Four push keys on the control panel of an outdoor mower; they must work in rain and keep a water jet out.

Heights are from the circuit board's top face, and x from the middle of the key row.

- Four switches, 2.5 mm tall, at x -30, -10, 10 and 30 mm.
- Above them is the panel's wall, from 8.9 to 11.4 mm, with a 12.6 mm hole over each switch.
- Short ribs under the wall leave a space 76 × 17 mm, in which the part must hold by itself while the board is fitted.
- Screws pull the board toward the wall down to that 8.9 mm.
- A switch must not be pressed by the clamping alone.
- Wet or gloved fingers must find the keys.
- Number needed: 30,000 a year.

One piece of silicone can be key, spring and seal at once, and it stays soft in frost and sun. It is pressed in a mould.

The body is an upturned tray, 77 × 18 mm at its foot, with a 1.5 mm skirt and a 1 mm top. It tapers to 76.4 × 17.4 mm, so the ribs grip it lightly. A 1 mm bead runs round the top. Free height is 9.9 mm in an 8.9 mm gap, and this squeeze presses the bead against the wall all round.

Each key is 12 mm across and ends 1.5 mm above the panel. Below it a 4.5 mm plunger stops 0.5 mm short of its switch once the part is clamped.

The top flexes in a band little more than 1 mm wide beside each key. The pressing force must therefore be tested.

The part in CadQuery (millimetres):

```python
"""Keypad. z = 0 is the foot of its skirt, as moulded. The panel board's screws squeeze the skirt, and the bead on its rim against the console."""

import math
import cadquery as cq

WALL = 2.5
DRAFT = 1.0
SEAL_SQUEEZE = 1
BOARD_T = 1.6
CONSOLE_TOP = 253
KEYPAD, KEYS_Y = (77, 18), -25
KEY_SWITCH_H, KEY_GAP, KEY_SINK = 2.5, 0.5, 0.8  # the switch, the play over it, and what the keypad's skirt gives under the screws
KEYS = [(x, KEYS_Y) for x in (-30, -10, 10, 30)]
PANEL_Z = 240


def facing(z0, z1):
    """A workplane at z0 that looks towards z1."""
    return cq.Workplane(cq.Plane((0, 0, z0), (1, 0, 0), (0, 0, z1 - z0)))


def pad(width, depth, radius, z0, z1, inset=0.0, draft=DRAFT):
    """A drafted extrusion that narrows from z0 to z1."""
    outline = cq.Sketch().rect(width - 2 * inset, depth - 2 * inset).vertices().fillet(radius - inset)
    return facing(z0, z1).placeSketch(outline).extrude(abs(z1 - z0), taper=draft)


def bosses(spots, d, z0, z1, draft=DRAFT):
    """Round bosses that narrow from z0 to z1."""
    return facing(z0, z1).pushPoints(spots).circle(d / 2).extrude(abs(z1 - z0), taper=draft)


height = CONSOLE_TOP - WALL - PANEL_Z - BOARD_T
keys = [(x, 0) for x, _ in KEYS]

keypad = pad(*KEYPAD, 4, 0, height, draft=2)
keypad = keypad.cut(pad(*KEYPAD, 4, -1, height - 1, 1.5, 2))

bead = pad(*KEYPAD, 4, height - 0.5, height + SEAL_SQUEEZE, 0.4, 2)
bead = bead.cut(pad(*KEYPAD, 4, height + 2, height - 1, 1.5, 2))
keypad = keypad.union(bead)

cap = pad(12, 12, 5.9, height - 0.5, height + 4 + KEY_SINK).faces(">Z").edges().fillet(1)
for x, y in keys:
    keypad = keypad.union(cap.translate((x, y, 0)))
keypad = keypad.union(bosses(keys, 4.5, height - 0.5, KEY_SWITCH_H + KEY_GAP + KEY_SINK, 3))

result = keypad
```
